A wheel bearing bolts to the outside of a 2 mm steel hull wall that may warp when it is welded. We need a part on the wall's inner face that gives the bearing a flat, firm seat. The datum is the axle's centre.

1. The bearing has two M10 bolts, 49.5 mm to either side of the axle, level with it.
2. A seal carrier 48 mm across passes through the middle.
3. Loads reach 2.6 kN in the wall's plane and 530 N across it.
4. The hull's floor lies 63 mm below the axle. From 25 mm beyond the axle, toward the hull's end, it rises at 36 degrees. The part must fit at all four wheels.
5. The joint to the wall must keep water out.
6. 120 a year.

The seat has to resist a push across the wall, so thickness matters most. A 6 mm plate is 27 times as stiff in bending as the 2 mm wall, since stiffness goes with the cube. S235 steel welds to the wall all round, which also seals the joint. Laser cutting gives outline and holes in one step.

The plate is 140 mm long and 80 high, which leaves 15 mm of metal beyond each 11 mm bolt hole. A plain rectangle would not fit: 70 mm from the axle the sloping floor is only 30 mm below it, while the corner would reach 40. I taper all four corners, from 40 mm half height to 18 at the ends. The plate is then symmetrical and fits any wheel either way round. Its corners have a 6 mm radius.

The 52 mm bore clears the seal carrier by 2 mm all round.

The part in CadQuery (millimetres):

```python
"""Doubler. It gives the outer bearing a flat seat on the side wall; its inner face is x = 0."""

import cadquery as cq

BOTH = (-1, 1)
CLEAR = {3: 3.4, 4: 4.5, 5: 5.5, 6: 6.6, 8: 9, 10: 11}
PLATE_T, DOUBLER_CORNERS, WALL_BORE = 6, [(70, 18), (25, 40)], 52
BEARING_BOLTS = 99

half = DOUBLER_CORNERS + [(-y, z) for y, z in DOUBLER_CORNERS[::-1]]
plate = (
    cq.Workplane("YZ")
    .polyline([(s * y, s * z) for s in (1, -1) for y, z in half])
    .close()
    .extrude(PLATE_T)
    .edges("|X")
    .fillet(6)
    .pushPoints([(0, 0)])
    .circle(WALL_BORE / 2)
    .cutBlind(PLATE_T)
    .pushPoints([(e * BEARING_BOLTS / 2, 0) for e in BOTH])
    .circle(CLEAR[10] / 2)
    .cutBlind(PLATE_T)
)

result = plate
```
